- Keeps water on a robot's roof out of the holes under its light column.
- Everything is centred on the column's axis.
- The roof is flat here but lies in a 5 mm deep dish, so water can stand round the column. It has a 33 mm hole in the middle, four 6 mm cable holes at radius 47 mm, and four 4.5 mm screw holes at radius 45 mm, halfway between them.
- The column's base is 119 mm across at its underside. Four light bars, 12 mm thick, stand on the roof over the cable holes and pass up through the base.
- A pipe, 32 mm across, rises through the middle.
- The screws pull the base down to 0.7 mm above the roof.
- Disinfectant, and some stray UV light.
- 200 a year.

Four screws pull the base down, and between them the pressure is low. A hard rubber sheet would leak there, so I choose soft closed-cell silicone sponge. It seals at light pressure, takes up no water, and stands disinfectant and UV better than most rubbers.

Free thickness is 1 mm, squeezed by 30% to the 0.7 mm gap. The disc is 119 mm across, as large as the base's underside, so no edge shows. Its holes are 33 mm for the pipe, 12.2 mm for the light bars and 4.5 mm for the screws. The narrowest sealing land is outside a light bar: 59.5 − 47 − 6.1 = 6.4 mm.

One disc closes all nine holes at once, where separate rings would have to be placed one by one. It is laser cut from sheet and glued to the base, so it can't slip while the column is set down.

CAD program (CadQuery, mm):

```python
"""Column gasket. Keeps what stands on the roof from the holes under the column."""

import math
import cadquery as cq

CORNERS = (45, 135, 225, 315)  # bearings of the screws, in degrees
COLUMN_R = 60
COLUMN_GASKET_T = 1
LIGHT_R = 47
LIGHT_D = 12
COLUMN_BOLT_R = 45
PIPE_HOLE = 33
CLEAR = {3: 3.4, 4: 4.5, 5: 5.5, 6: 6.6, 8: 9}  # clearance holes, ISO 273 medium


def sin(degrees):
    return math.sin(math.radians(degrees))


def cos(degrees):
    return math.cos(math.radians(degrees))


def polar(radius, bearing, across=0):
    """The point at that radius and bearing, shifted sideways by across."""
    return (radius * cos(bearing) - across * sin(bearing), radius * sin(bearing) + across * cos(bearing))


COLUMN_HOLES = [polar(COLUMN_BOLT_R, bearing) for bearing in CORNERS]
LIGHT_POINTS = [polar(LIGHT_R, bearing) for bearing in range(0, 360, 90)]

gasket = (
    cq.Workplane("XY")
    .circle(COLUMN_R - 0.5)
    .circle(PIPE_HOLE / 2)
    .pushPoints(LIGHT_POINTS)
    .circle((LIGHT_D + 0.2) / 2)
    .pushPoints(COLUMN_HOLES)
    .circle(CLEAR[4] / 2)
    .extrude(COLUMN_GASKET_T)
)

result = gasket
```
